Needed: the worm on the motor shaft of a window regulator. It turns at 3900 rpm and must lift, but the wheel must not drive it back.

The wheel is acetal with 65 helical teeth, right-hand at 4.4 degrees: normal module 0.8, flanks of 14.5 degrees, teeth 1.52 mm thick on a pitch radius of 26.08 mm, tip radius 26.88 mm. The axes cross at 90 degrees, 31.28 mm apart.

Take the crossing point as zero along the shaft. The shaft is 5 mm in diameter, with a 5.1 mm knurl from -5 to +5 mm and an 8 mm shoulder at +11 mm. The worm goes on from the free end. A fixed bush begins at -12 mm, and the bore round the worm is 12.5 mm at its narrowest.

Stall brings 0.33 N m on the shaft and about 345 N along it. The gearbox is greased for life.

The centre distance leaves a pitch diameter of 10.4 mm. One start of module 0.8 on it has a lead angle of 4.4 degrees. The thread alone then holds the wheel at any friction above 0.077 x cos 14.5° = 0.075, which greased acetal on steel still has to show in a test.

The thread is 12 mm over its tips, with 0.25 mm to the housing, and 18 mm long. The wheel's tip circle stays in reach for about 9 mm either side of centre, so a longer thread would do nothing. The grooves are wide, 1.1 mm at the root, and the steel thread between them is thin. That gives the room to the acetal teeth, which are the weaker ones.

Plain ends, 8.2 mm in diameter and 2 mm long, let the thread run out and bring the worm up to the shaft's shoulder.

It is a sleeve with a 5.02 mm bore, pressed over the knurl, and a 0.4 mm chamfer leads the knurl in. It is turned in one set-up from tempered 42CrMo4, so thread and bore run true. The flanks are polished, since a rough one would wear the plastic.

The model, in CadQuery:

```python
"""Worm."""

from math import asin, cos, pi, radians, tan
import cadquery as cq

WORM_MODULE = 0.8
WORM_PITCH_D = 10.4
WORM_FLANK, GROOVE_ROOT = 14.5, 1.1
WORM_L, WORM_END, WORM_END_D, WORM_CHAMFER = 18, 2, 8.2, 0.4
WORM_BORE = 5.02
LEAD_ANGLE = asin(WORM_MODULE / WORM_PITCH_D)
LEAD = pi * WORM_MODULE / cos(LEAD_ANGLE)
WORM_D, WORM_ROOT_D = WORM_PITCH_D + 2 * WORM_MODULE, WORM_PITCH_D - 2.5 * WORM_MODULE

root, top = WORM_ROOT_D / 2, WORM_D / 2 + 0.1
wide = GROOVE_ROOT / 2 + (top - root) * tan(radians(WORM_FLANK))
helix = cq.Wire.makeHelix(LEAD, LEAD, root)
groove = (
    cq.Workplane("XZ")
    .polyline([(root, -GROOVE_ROOT / 2), (top, -wide), (top, wide), (root, GROOVE_ROOT / 2)])
    .close()
    .sweep(cq.Workplane(obj=helix), isFrenet=True)
)

worm = cq.Workplane("XY").cylinder(WORM_L, WORM_D / 2)
for turn in range(-4, 4):
    worm = worm.cut(groove.translate((0, 0, turn * LEAD)))
worm = worm.union(cq.Workplane("XY").cylinder(WORM_L + 2 * WORM_END, WORM_END_D / 2))
worm = worm.faces(">Z").workplane(origin=(0, 0, 0)).hole(WORM_BORE)
worm = worm.faces(">Z").edges(cq.selectors.RadiusNthSelector(0)).chamfer(WORM_CHAMFER)

result = worm
```
